Grippers on our take-out robot are changed often, so their air and signal connections need a fixed place beside the wrist. Design the holder, 200 a year.

Datum: the lower side edge of the wrist's collar, midway between two M4 threads that open downward, 5 mm inside the edge and 18 mm apart. Outward is positive. The air cylinder below the collar begins 10.7 mm inside the edge.

It has to hold four bulkhead unions for 6 mm tube, M12 with 14 mm nuts, and one M12 sensor socket with an 18 mm flange. All pass vertically, tubes arriving from above and the gripper's from below. Allow for a 100 N push or pull when someone plugs in a tube at the outermost union.

All five connections pass vertically, so one flat plate under the collar does the job with no bend.

The unions stand in a row 18 mm apart, so that a nut, 16 mm over its corners, can turn beside its neighbour. That is too close for an open spanner; a slim socket does it. The first is 20 mm out and the last 74 mm. The socket sits on an ear 24 mm to one side, which keeps the row short and its flange free.

A pull of 100 N on the last union makes 7.9 N m at the two screws. Less their holes, the plate is 23 mm wide and 5 mm thick there: 7,900 / (23 × 5² / 6) = 82 MPa in S235. The plate levers against its inner end, 5 mm behind the screws, and each M4 sees 100 × 84 / 5 / 2 = 840 N. That is acceptable, and the cylinder leaves no room for a longer tongue than 10 mm.

The plate is laser-cut with all its holes and painted black.

The model, in CadQuery:

```python
"""Coupler bracket. x = 0 and y = 0 are the brief's datum, x pointing outward; z = 0 is the plate's underside, 5 mm below the collar's edge."""

import cadquery as cq

CLEAR = {3: 3.4, 4: 4.5, 5: 5.5, 6: 6.6, 8: 9, 16: 17.5}
STOUT = 5
COUPLER_X, COUPLER_W = (-10, 86), 32
COUPLER_SCREWS = [(-5, -9), (-5, 9)]
UNIONS = [(x, 0) for x in (20, 38, 56, 74)]
UNION_THREAD = 12
TOOL_SOCKET = (14, -24)
SOCKET_EAR = 24


def rounded(us, vs, radius):
    return (
        cq.Workplane("XY")
        .center(sum(us) / 2, sum(vs) / 2)
        .rect(us[1] - us[0], vs[1] - vs[0])
        .extrude(STOUT)
        .edges("|Z")
        .fillet(radius)
    )


plate = rounded(COUPLER_X, (-COUPLER_W / 2, COUPLER_W / 2), 3)
ear = rounded(
    (TOOL_SOCKET[0] - SOCKET_EAR / 2, TOOL_SOCKET[0] + SOCKET_EAR / 2),
    (TOOL_SOCKET[1] - SOCKET_EAR / 2, 0),
    5,
)

bracket = (
    plate.union(ear)
    .copyWorkplane(cq.Workplane("XY", origin=(0, 0, STOUT)))
    .pushPoints(COUPLER_SCREWS)
    .hole(CLEAR[4])
    .pushPoints(UNIONS + [TOOL_SOCKET])
    .hole(UNION_THREAD + 0.5)
)

result = bracket
```
